A servo motor's shaft ends in a stub, 7.98 mm in diameter and 8 mm long, with a flat 3.5 mm from the axis over its last 4 mm. This part carries a glass code disc and a small magnet on that stub at up to 6,000 rpm. Measure from the face of the rear bearing's inner ring, 17.1 mm across, where the stub begins at a 12 mm shoulder of the shaft, nominally flush with the ring: the part may touch only that ring and the shaft. The disc is 26 mm across, 1 mm thick, with an 11.6 mm bore, and its front face belongs at 10.3 mm. The magnet, 6 mm by 2 mm, ends at 12 mm; a circuit board starts at 14 mm. Between 1.9 and 3.5 mm the part passes a fixed 19 mm hole. A key can reach it from the side, level with the flat, at 6.2 mm. Only inertia loads it. Volume is 50,000 a year at 95 °C.

Running true matters more than strength, so the hub is turned from 6061-T6 bar, which also keeps its inertia low. Its 8 mm bore has 0.02 mm of play on the stub and is 8.6 mm deep, so the hub seats on the bearing ring, or on the shaft's shoulder if the ring is a little narrow, before the stub reaches the bottom.

The body is 15 mm across: it stays on the inner ring and clears the fixed hole by 2 mm. A flange 20 mm wide and 1 mm thick backs the glass disc at 10.3 mm, and an 11.56 mm pilot centres it for bonding. The magnet is bonded into a pocket 6.05 mm wide and 2 mm deep in the end, above a 1.4 mm floor.

An M2.5 thread at 6.2 mm takes a set screw onto the flat. The screw pushes the hub sideways by up to 0.01 mm, and the disc can sit another 0.02 mm off centre on its pilot: together up to 0.03 mm, an error that repeats once a turn and has to be corrected electronically.

The part in CadQuery (millimetres):

```python
"""Encoder hub."""

import cadquery as cq

LEAD_IN = 0.3
BOND = 0.02
STUB_D = 8
REAR_BEARING = (12, 28, 8, 17.1)  # 6001: bore, outside, width, inner ring
REAR_BEARING_Z = 82
ENCODER_HUB_Z = REAR_BEARING_Z + REAR_BEARING[2]
ENCODER_HUB_D, ENCODER_HUB_L, HUB_BORE_L, HUB_FLANGE_D, HUB_FLANGE_T = 15, 12, 8.6, 20, 1
SET_SCREW, SET_SCREW_Z = 2.5, 96.2
CODE_DISC = (26, 11.6, 1)
CODE_DISC_Z = 100.3
COUNT_MAGNET = (6, 2)


def half_section(points):
    """A profile of (radius, z) points, to revolve about the axis."""
    return cq.Workplane("XZ").polyline(points).close()


HUB_FLANGE_Z = CODE_DISC_Z - ENCODER_HUB_Z
DISC_PILOT_R = CODE_DISC[1] / 2 - BOND
ENCODER_HUB_OUTSIDE = [(ENCODER_HUB_D / 2 - LEAD_IN, 0), (ENCODER_HUB_D / 2, LEAD_IN), (ENCODER_HUB_D / 2, HUB_FLANGE_Z - HUB_FLANGE_T), (HUB_FLANGE_D / 2, HUB_FLANGE_Z - HUB_FLANGE_T),
                       (HUB_FLANGE_D / 2, HUB_FLANGE_Z), (DISC_PILOT_R, HUB_FLANGE_Z), (DISC_PILOT_R, ENCODER_HUB_L - LEAD_IN), (DISC_PILOT_R - LEAD_IN, ENCODER_HUB_L)]
MAGNET_POCKET_D = COUNT_MAGNET[0] + 0.05

set_screw_hole = (
    cq.Workplane("XZ", origin=(0, 0, SET_SCREW_Z - ENCODER_HUB_Z))
    .circle(SET_SCREW / 2)
    .extrude(-ENCODER_HUB_D)
)

hub = (
    half_section([(0, HUB_BORE_L), (STUB_D / 2, HUB_BORE_L), (STUB_D / 2, 0.5), (STUB_D / 2 + 0.5, 0), *ENCODER_HUB_OUTSIDE, (0, ENCODER_HUB_L)])
    .revolve(360, (0, 0), (0, 1))
    .faces(">Z").workplane(origin=(0, 0, ENCODER_HUB_L))
    .hole(MAGNET_POCKET_D, COUNT_MAGNET[1])
    .cut(set_screw_hole)
)

result = hub
```
